One of the rods that keep a robot's wrist level runs beside the lower arm. Its two end eyes have their pivots 600 mm apart. Each eye has a threaded socket whose mouth is 62 mm from its pivot, with 26 mm of full thread: M16 x 1.5 in one eye, M16 x 2 in the other, both right-handed. A lock nut 8 mm thick goes against each mouth. The rod carries up to 1.2 kN in push or pull, reversing with every cycle. On site, a fitter must be able to trim the distance between the pivots finely without taking anything off. Number needed: 120 a year, in a dusty but dry hall.

The load is small and the ends are threads, so plain 16 mm bar does: C45, sawn to 520 mm, chamfered, threaded for 38 mm at each end, and milled with two flats. Over 600 mm it buckles at π² x 210,000 x 3217 / 600² = 18.5 kN, against 1.2 kN.

One end has 1.5 mm pitch and the other 2 mm. When the rod is turned, it screws into one eye while it leaves the other, so a full turn changes the length by only 0.5 mm. That is the fine trim, made with both eyes still on their pins. But if the rod were round all along, a spanner could neither turn it nor hold it while the lock nuts are tightened, and the setting would slip. So it has two flats at mid-length, 13 mm across and 15 mm long; even a bar of 13 mm all along would buckle only at π² x 210,000 x 1402 / 600² = 8.1 kN.

Each end stands 22 mm deep in its socket, with 4 mm of full thread left beyond it for adjustment. Outside the socket, 16 mm of thread remains for the 8 mm lock nut and its travel.

CAD program (FreeCAD, mm):

```python
"""Lower rod."""

import FreeCAD as App
import Part
from FreeCAD import Vector

ARM = 600
ROD_D = 16
ROD_SHORT = 40
ROD_FLATS = (13, 15)  # for a spanner, at mid-length: across and long

centres = ARM
lead = 1

rod = Part.makeCylinder(ROD_D / 2, centres - 2 * ROD_SHORT, Vector(ROD_SHORT, 0, 0), Vector(1, 0, 0))
rod = rod.makeChamfer(lead, [e for e in rod.Edges if isinstance(e.Curve, Part.Circle)])

across, long = ROD_FLATS
for side in (1, -1):
    y = side * (across + ROD_D) / 2
    corner = Vector((centres - long) / 2, y - ROD_D / 2, -ROD_D / 2)
    rod = rod.cut(Part.makeBox(long, ROD_D, ROD_D, corner))

result = rod
Part.show(result)
```
